Each end of a delta robot's rod hangs on a Ø12 ball by an open plastic cup, 120 ends a year. Take the ball's centre as datum, z along the rod and x away from the partner rod. The rod is a Ø16 × 1 tube whose axis runs at x = 3 and whose end starts at z = 72. The cup is Ø16, lies between x = 0.5 and 7.5, is pressed in, and must come out again when worn.

At z = 50 a spring stirrup swivels on two Ø8 rollers, one on each side and each held by an M4 screw, on the line through both of the rod's balls. It needs flat seats 18 mm apart and leaves 24.4 mm between its legs. The ball's stud stands on the end of a Ø20 crossbar, which lies 21 mm from the ball's centre, toward the partner rod. The rod swings 40° sideways past this crossbar and carries up to 231 N.

This end must be slim at the ball, full at the springs and welded to a thin tube. I turn it from 304 bar at Ø23, which passes between the stirrup's legs, with a round nose. A 12 mm spigot of Ø13.9 centres the tube for the weld, and a cone leads down to it. A Ø10 core drilled 25 mm deep from that end saves mass.

Milling then leaves a paddle 10 mm thick up to z = 30. Its face stops 0.5 mm outside the ball's centre, so it clears the stud when the rod swings. The full diameter begins far enough out to pass beside the crossbar.

The cup's seat is 7 mm deep with 3 mm of metal behind it. An M5 thread through that floor takes a screw that pushes a worn cup out. The stirrup's flats and M4 hole lie 3 mm off the rod's axis, on the line of the balls, so the spring keeps its length as the rods swing.

The model, in FreeCAD:

```python
"""Cup holder. The origin lies on the rod's axis, so the ball's centre is at x = -3."""

import FreeCAD as App
import Part
from FreeCAD import Vector
import math

ROD_D, ROD_WALL, ROD_OFFSET = 16, 1, 3
HOLDER_D, HOLDER_PADDLE, HOLDER_COLLAR, HOLDER_L, HOLDER_SPIGOT, HOLDER_BACK = 23, 30, 58, 72, 12, 7.5
CUP_D, CUP_FROM, CUP_TO = 16, 0.5, 7.5
ROLLER_AT = 50
ROLLER_SEAT = 9
ROLLER_D = 8
X, Y, Z = Vector(1, 0, 0), Vector(0, 1, 0), Vector(0, 0, 1)


def drill(part, at, d, depth, way=-Z, tip=False):
    """A hole in the part; a blind one may end in the drill's point."""
    part = part.cut(Part.makeCylinder(d / 2, depth, at, way))
    if tip:
        part = part.cut(Part.makeCone(tip / 2, 0, 0.18 * tip, at + way * depth, way))
    return part


HOLDER_R, SPIGOT_D = HOLDER_D / 2, ROD_D - 2 * ROD_WALL - 0.1
HOLDER_END = HOLDER_L + HOLDER_SPIGOT
HOLDER = [(HOLDER_R, 0), (HOLDER_R, HOLDER_COLLAR), (ROD_D / 2 + 0.5, HOLDER_L), (SPIGOT_D / 2, HOLDER_L), (SPIGOT_D / 2, HOLDER_END - 0.5), (SPIGOT_D / 2 - 0.5, HOLDER_END), (0, HOLDER_END), (0, -HOLDER_R)]
HOLDER_FACE, HOLDER_CORE = CUP_FROM - ROD_OFFSET, (10, 25)
ROLLER_X = -ROD_OFFSET  # on the line through both balls, so that the springs keep their length


def make_cup_holder():
    """The M5 hole behind the cup takes the screw that pushes a worn cup out."""
    points = [Vector(r, 0, z) for r, z in HOLDER]
    middle = Vector(HOLDER_R * math.sqrt(0.5), 0, -HOLDER_R * math.sqrt(0.5))
    arc = Part.Arc(points[-1], middle, points[0]).toShape()
    section = Part.Face(Part.Wire([arc] + Part.makePolygon(points).Edges))
    p = section.revolve(Vector(0, 0, 0), Z, 360)

    for x in (HOLDER_FACE - 20, HOLDER_BACK):
        p = p.cut(Part.makeBox(20, 30, 50, Vector(x, -15, HOLDER_PADDLE - 50)))
    p = drill(p, Vector(HOLDER_FACE, 0, 0), CUP_D, CUP_TO - CUP_FROM, X)
    p = drill(p, Vector(HOLDER_FACE, 0, 0), 5, HOLDER_D, X)
    p = drill(p, Vector(0, 0, HOLDER_END), *HOLDER_CORE, tip=HOLDER_CORE[0])
    for s in (1, -1):
        p = drill(p, Vector(ROLLER_X, s * ROLLER_SEAT, ROLLER_AT), ROLLER_D + 1, 3, Y * s)
    p = drill(p, Vector(ROLLER_X, HOLDER_R, ROLLER_AT), 4, HOLDER_D, -Y)
    return p.removeSplitter()


result = make_cup_holder()
Part.show(result)
```
